- Base of a prosthetic thumb: it swings to close the grip, and carries a second axis that places the thumb.
- x along the closing axis, y out of the back, z toward the crank.
- Closing axis: 3 mm pin at y 0, between bush faces at x −8.2 and 12.2.
- Drive link: 3 mm thick, eye 9.6 mm, tilting 15°, on a 3 mm pin along x at y −11.8, eye at x −2. Pull up to 700 N.
- Placing axis: 4 mm pin along z at x 5, y −21, in a fork open from z −5.05 to 3.05.
- Gear segment round it: z −5 to 1, M2.5 threads at 10 mm radius, at −72° and −25° from x. Tooth load 414 N.
- The opposed thumb must rest on a face from x/y −1.5/−44.2 to 1.0/−42.8, with 421 N.
- 300 a year, under a glove.

Two crossed axes, a link slot and a rest must hold their places under 400 to 700 N, so the hinge is one piece of milled 7075-T6. The cross holes are reamed in a jig.

The plate is 6 mm thick and 20.2 mm wide, with 0.1 mm to each bush. Its two 3 mm pins are pressed into 2.98 mm holes. The link gets a slot of 6.4 × 13 mm, enough for its tilted eye.

Round the placing axis stands a 9 mm boss, 8 mm tall, which leaves 0.1 mm in the fork. A half disc of 14 mm radius and 2 mm thickness backs the segment, with two sunk screws.

A heel reaches down to the resting face, so the opposed pinch bypasses the gear teeth. The face is 2.9 × 6 mm: 421 N makes 24 MPa. The force runs beside the heel and bends it, to roughly 110 MPa, well below what this alloy yields at.

The part in build123d (millimetres):

```python
"""Thumb hinge. The opposed thumb leans on the heel, so that the pinch goes past the worm."""

import math
from build123d import *

def sin(degrees):
    return math.sin(math.radians(degrees))


def cos(degrees):
    return math.cos(math.radians(degrees))


def polar(r, degrees, about=(0, 0)):
    return (about[0] + r * cos(degrees), about[1] + r * sin(degrees))


PRESS = 0.02
END_PLAY = 0.15  # of what turns between two milled cheeks
CLEAR = {2: 2.2, 2.5: 2.7, 3: 3.2, 4: 4.5}
SUNK_HEAD = 2.24
PIN = 3
HINGE_X, HINGE_HALF = (-8.1, 12.1), 3
THUMB_LINK_AT, THUMB_LINK_SLOT = (-2, -11.8), (-5.2, 1.2, -17.8, -4.8)
THUMB_PIVOT = (5, -21)
PIVOT_PIN = 4
PIVOT_BOSS = 4.5
THUMB_LEAN = 30
SEGMENT_WIDTH = 6
SEGMENT_BACKING = 2
SEGMENT_SCREWS = [polar(10, a) for a in (-12, 35)]
WORM_Z = HINGE_HALF - SEGMENT_BACKING - SEGMENT_WIDTH / 2
BOSS_Z = (WORM_Z - SEGMENT_WIDTH / 2, HINGE_HALF)
HELICAL_WIDTH = 3.5
MOTOR_X = -12
WORM_ENDS = (MOTOR_X - HELICAL_WIDTH / 2, 4.4)
THRUST = 0.5
CARRIER_FOOT = -29.5
CARRIER_SLOT = -16.9
CARRIER_WALL = 2.9
WORM_WINDOW = (WORM_ENDS[0] - THRUST - END_PLAY / 2, WORM_ENDS[1] + THRUST + END_PLAY / 2, CARRIER_FOOT, -14.5)
CARRIER_X = (WORM_WINDOW[0] - CARRIER_WALL, WORM_WINDOW[1] + CARRIER_WALL)
CARRIER_ON_HINGE = Pos(*THUMB_PIVOT) * Rot(0, 0, THUMB_LEAN)  # x along the worm, -y along the thumb
SEGMENT_ON_HINGE = CARRIER_ON_HINGE * Pos(0, 0, WORM_Z) * Rot(0, 0, -90)
LENGTHWISE = Rot(0, 90, 0)  # turns z onto x


def rod(d, z0, z1, at=Location(), mode=Mode.ADD):
    """A round boss along the z of a place."""
    add(Location(at) * Solid.make_cylinder(d / 2, abs(z1 - z0), Plane.XY.offset(min(z0, z1))), mode=mode)


def bore(d, z0, z1, at=Location()):
    rod(d, z0, z1, at, Mode.SUBTRACT)


def countersink(size, z, at, way=1):
    """The seat of an ISO 10642 head in a face at z that looks along way."""
    r = SUNK_HEAD * size / 2
    add(Location(at) * Solid.make_cone(r, size / 4, r - size / 4, Plane((0, 0, z), z_dir=(0, 0, -way))), mode=Mode.SUBTRACT)


def outline(points, radii=0):
    """A polygon with rounded corners."""
    turn = sum(a[0] * b[1] - a[1] * b[0] for a, b in zip(points, points[1:] + points[:1]))
    with BuildSketch() as s:
        Polygon(*(points if turn > 0 else points[::-1]), align=None)
        for point, r in zip(points, radii if isinstance(radii, tuple) else [radii] * len(points)):
            if r:
                fillet(s.vertices().sort_by_distance((*point, 0))[0], r)
    return s.sketch


def panel(x0, x1, y0, y1, r=0):
    return outline([(x0, y0), (x1, y0), (x1, y1), (x0, y1)], r)


def sector(r0, r1, a0, a1):
    with BuildSketch() as s:
        Circle(r1)
        Circle(r0, mode=Mode.SUBTRACT)
        Polygon((0, 0), *(polar(2 * r1, a) for a in (a0, (a0 + a1) / 2, a1)), align=None, mode=Mode.INTERSECT)
    return s.sketch


def slab(sketch, z0, z1, plane=Plane.XY, mode=Mode.ADD):
    """A sketch extruded between two heights over a plane."""
    return extrude(plane.offset(z0) * sketch, amount=z1 - z0, dir=plane.z_dir, mode=mode)


def pocket(sketch, z0, z1, plane=Plane.XY):
    slab(sketch, z0, z1, plane, Mode.SUBTRACT)


x0, x1 = HINGE_X
heel = [tuple((CARRIER_ON_HINGE * Pos(x, CARRIER_SLOT)).position)[:2] for x in (CARRIER_X[0], WORM_WINDOW[0])]
with BuildPart() as p:
    with BuildSketch():
        add(outline([(x0, HINGE_HALF), (x0, THUMB_PIVOT[1]), *heel, (THUMB_PIVOT[0] - PIVOT_BOSS - 3, THUMB_PIVOT[1]), (x1, THUMB_PIVOT[1]), (x1, HINGE_HALF)], (0, 10, 0, 0, 1.3, 0, 0)))
        add(panel(*THUMB_LINK_SLOT, 1.3), mode=Mode.SUBTRACT)
    extrude(amount=HINGE_HALF, both=True)
    rod(2 * PIVOT_BOSS, *BOSS_Z, Pos(*THUMB_PIVOT))
    slab(sector(3, 14, -90 - THUMB_LEAN, 90 - THUMB_LEAN), SEGMENT_WIDTH / 2, HINGE_HALF - WORM_Z, Plane(SEGMENT_ON_HINGE))
    pocket(outline([(x0, 0), (x0, THUMB_PIVOT[1]), heel[0], (x0 - 5, heel[0][1]), (x0 - 5, 0)], (0, 10, 0, 0, 0)), *BOSS_Z)
    bore(PIVOT_PIN - PRESS, *BOSS_Z, Pos(*THUMB_PIVOT))
    for y in (0, THUMB_LINK_AT[1]):
        bore(PIN - PRESS, x0, x1, Pos(0, y) * LENGTHWISE)
    for at in SEGMENT_SCREWS:
        bore(CLEAR[2.5], 0, SEGMENT_WIDTH, SEGMENT_ON_HINGE * Pos(*at))
        countersink(2.5, HINGE_HALF - WORM_Z, SEGMENT_ON_HINGE * Pos(*at))

result = p.part
```
